The control box of a mobile robot is screwed to the rear of its body, over a large opening in 2 mm aluminium sheet. The sheet bends when buttons are pressed, and the box's seal then leaks. A stiffener is wanted between box and body, which also frames the box neatly.

From the opening's centre:
- Opening in the body: 146 × 62 mm; the back of the box reaches through it.
- Four M4 threads behind the sheet at ±80, ±34 mm; the box's screws pass through the stiffener.
- Box: 176 × 88 mm. Its foam seal, 3 mm wide, runs round the opening, centred 3.5 mm outside its edge.
- Free surface on the body: 110 mm to each side, 65 mm up and down.
- Spray from outside. Sixty a year.

A flat frame does both jobs. It is cut by laser from 3 mm 5052, tumbled and powder coated black. Laid on the 2 mm skin without counting any bond between them, the pair is (27 + 8) / 8 = 4.4 times as stiff as the skin alone.

The opening repeats the body's 146 × 62 mm, so the box's back passes and the seal has a flat face right from the edge. Outside, the plate measures 200 × 104 mm. That shows a border of 12 mm at the box's sides and 8 mm above and below, and stays within the free surface.

Four 4.5 mm holes at ±80, ±34 mm let the box's own screws clamp the plate, so it needs none itself. They don't make it tight, though: the box's foam seals only against the plate's front, and spray would creep between a dry plate and the body into the opening. The plate's whole back is therefore bedded on the body in neutral-curing silicone, without a gap round the opening, and what squeezes out into opening and holes is wiped away before the box is screwed on. The plate then stays on the body when the box comes off. All corners are rounded by 4 mm.

The model, in build123d:

```python
"""Panel plate."""

from build123d import *

CORNERS = {"front left": (1, 1), "front right": (1, -1), "rear left": (-1, 1), "rear right": (-1, -1)}
CLEAR = {2: 2.2, 3: 3.4, 4: 4.5, 5: 5.5, 6: 6.6, 8: 9}
PANEL_W = 200
PANEL_H = 104
PANEL_T = 3
PANEL_OPEN = (146, 62)
PANEL_SCREWS = [(sx * 80, sy * 34) for sx, sy in CORNERS.values()]

with BuildPart() as plate:
    with BuildSketch():
        RectangleRounded(PANEL_W, PANEL_H, 4)
        RectangleRounded(*PANEL_OPEN, 4, mode=Mode.SUBTRACT)
        with Locations(*PANEL_SCREWS):
            Circle(CLEAR[4] / 2, mode=Mode.SUBTRACT)
    extrude(amount=PANEL_T)  # the back, z = 0, is bedded on the body in sealant

result = plate.part
```
